- Locks a breaker to the lower lip of a 35 mm rail. It snaps in when the breaker is pressed home, and one screwdriver pulls it down for removal.
- Datum: X from the breaker's middle, Y up from the rail's middle, Z forward from the rail's front face.
- Rail lip: edge at Y -17.5, back face at Z -1. It should be drawn forward without rattle.
- Guide channel: 29.9 wide, back wall at Z -3.75, case at Z 2.
- Fixed ear through the channel: 5 wide, Y -31.8 to -36.2; it limits the travel, which should be 2.8.
- Spring: 3.4 in diameter, stands on that ear, 10.5 long, 5 to 12 N.
- Hot gas from two vents at X ±9, Y -23.5 to -28.3, has to be led to rear openings at Y -33 to -39, clear of the spring.
- Below the breaker: free to Y -55.
- Yearly: 1,000,000.

The catch has to snap over a lip and then pull on it. Its upper rear edge is a ramp that the lip pushes down. Its front face behind the lip slopes at nearly 13 degrees, so the spring drives it up like a wedge until the lip is tight. It then reaches 1.35 behind the lip, and rail tolerance only changes where it stops.

The plate is 29.4 wide and 2.4 thick. A slot 7.2 long round the 4.4 ear gives the 2.8 of travel and a stop at each end. The spring lies in a narrower slot above the ear, on the middle line.

To each side, walls reaching forward to Z 1.8 form a gas duct 8.6 wide, open to the rear at its lower end, so the spring stays out of the hot stream.

At the bottom, at Y -44.7, are two eyes of 7 x 2.6 for the screwdriver; either one works. Unfilled flame-retardant polyamide is tough enough for snapping and slides well. It is injection moulded, drawn front to back.

CAD program (OpenSCAD, mm):

```openscad
// Rail catch. Drawn from the front: X across, Y up, Z forward. Its spring lies between the two gas ducts.

$fn = 96;
eps = 0.01;

DRAFT = 0.5;
PLAY = 0.1;
RUN = 0.2;
PITCH = 18;
HALF = PITCH / 2;
END = 42;
FOOT = 2;
CLIP_RIVET = [4.9, -34];
CATCH_HALF = 14.7;
CATCH_BACK = -3.7;
CATCH_FACE = -1.3;
CATCH_TIP = -15.2;
CATCH_END = -48;
CATCH_TRAVEL = 2.8;
CATCH_CORNER = 1;
WEDGE = 13;  // the catch's face draws the lip forward against the breaker's seat at Z 0
LUG_L = 4.4;
LUG_W = 5;
LUG_Y = CLIP_RIVET[1] + LUG_L / 2;
// each pole's gas runs down a duct in the catch and leaves to the rear
DUCT_HALF = 4.3;
DUCT_TOP = -19.5;
OUTLET = [-39, -33];
CATCH_SPRING = [0.5, 3.4, 10, 12.5, 10.5];

spring_d = CATCH_SPRING[1];
spring_top = LUG_Y + CATCH_SPRING[4];
root = CATCH_TIP - CATCH_TRAVEL;
thick = CATCH_FACE - CATCH_BACK;
wall_h = FOOT - CATCH_FACE - RUN;

// Each area is [x0, y0, x1, y1].
lug = [-LUG_W / 2 - 0.2, LUG_Y - LUG_L, LUG_W / 2 + 0.2, LUG_Y + CATCH_TRAVEL];  // its ends meet the fixed ear
spring = [-spring_d / 2 - PLAY, LUG_Y, spring_d / 2 + PLAY, spring_top];

function duct(x, bottom, top) = [x - DUCT_HALF, bottom, x + DUCT_HALF, top];

module block(a) {
    translate([(a[0] + a[2]) / 2, (a[1] + a[3]) / 2])
        square([a[2] - a[0], a[3] - a[1]], center = true);
}

// Rises from the catch's face; its sides lean out by the angle, or in if it is negative.
module drafted_block(a, h, angle) {
    w = a[2] - a[0];
    l = a[3] - a[1];
    grow = 2 * h * tan(angle);
    translate([(a[0] + a[2]) / 2, (a[1] + a[3]) / 2, CATCH_FACE])
        linear_extrude(height = h, scale = [1 + grow / w, 1 + grow / l], slices = 1)
            square([w, l], center = true);
}

module outline(top) {
    hull() {
        for (s = [-1, 1])
            translate([s * (CATCH_HALF - CATCH_CORNER), CATCH_END + CATCH_CORNER])
                circle(r = CATCH_CORNER);
        block([-CATCH_HALF, top - 1, CATCH_HALF, top]);
    }
}

// Extrudes a profile of [y, z] points across the catch.
module across(half) {
    rotate([90, 0, 90])
        linear_extrude(height = 2 * half, center = true)
            children();
}

module body() {
    translate([0, 0, CATCH_BACK])
        linear_extrude(height = thick)
            outline(CATCH_TIP);
    hull() {
        translate([0, 0, CATCH_BACK])
            linear_extrude(height = thick)
                outline(root);
        for (s = [-1, 1])
            translate([s * (CATCH_HALF - CATCH_CORNER), CATCH_END + CATCH_CORNER, CATCH_FACE])
                cylinder(r1 = CATCH_CORNER, r2 = CATCH_CORNER - wall_h * tan(DRAFT), h = wall_h);
        drafted_block([-CATCH_HALF, root - 1, CATCH_HALF, root], wall_h, -DRAFT);
    }
}

module openings() {
    translate([0, 0, CATCH_BACK - eps])
        linear_extrude(height = thick + 2 * eps) {
            block(lug);
            block(spring);
            for (x = [-HALF, HALF]) {
                block(duct(x, OUTLET[0], OUTLET[1]));
                translate([x, CATCH_END + 3.3])  // eyes for a screwdriver
                    offset(r = 1)
                        square([7 - 2, 2.6 - 2], center = true);
            }
        }
}

// walls round the ducts and the eyes
module pockets() {
    h = wall_h + eps;
    drafted_block(lug, h, DRAFT);
    drafted_block(spring, h, DRAFT);
    for (x = [-HALF, HALF])
        drafted_block(duct(x, OUTLET[0], DUCT_TOP), h, DRAFT);
    drafted_block([1.4 - CATCH_HALF, CATCH_END + 1.8, CATCH_HALF - 1.4, OUTLET[0] - 1.2], h, DRAFT);
}

difference() {
    union() {
        difference() {
            body();
            openings();
            pockets();
        }
        across(CATCH_HALF - PLAY)
            polygon([
                [CATCH_TIP, CATCH_FACE],
                [root - PLAY, CATCH_FACE - 1],
                [root - PLAY, CATCH_FACE + CATCH_TRAVEL * tan(WEDGE)]
            ]);
        // spring guide
        translate([0, 0, CATCH_FACE - 1.4])
            linear_extrude(height = 1.4)
                block([-0.7, spring_top - 5, 0.7, spring_top + eps]);
    }
    across(PITCH) {
        // ramp for the rail's lip
        polygon([
            [CATCH_TIP + 2.3 * eps, CATCH_BACK + 2.1 * (1 + eps)],
            [CATCH_TIP + 2.3 * eps, CATCH_BACK - 2.1 * eps],
            [CATCH_TIP - 2.3 * (1 + eps), CATCH_BACK - 2.1 * eps]
        ]);
        polygon([
            [-38 + (END - 38) * eps, CATCH_BACK - eps],
            [CATCH_END - eps, CATCH_BACK - eps],
            [CATCH_END - eps, -2.7],
            [-END, -2.7]
        ]);
    }
}
```
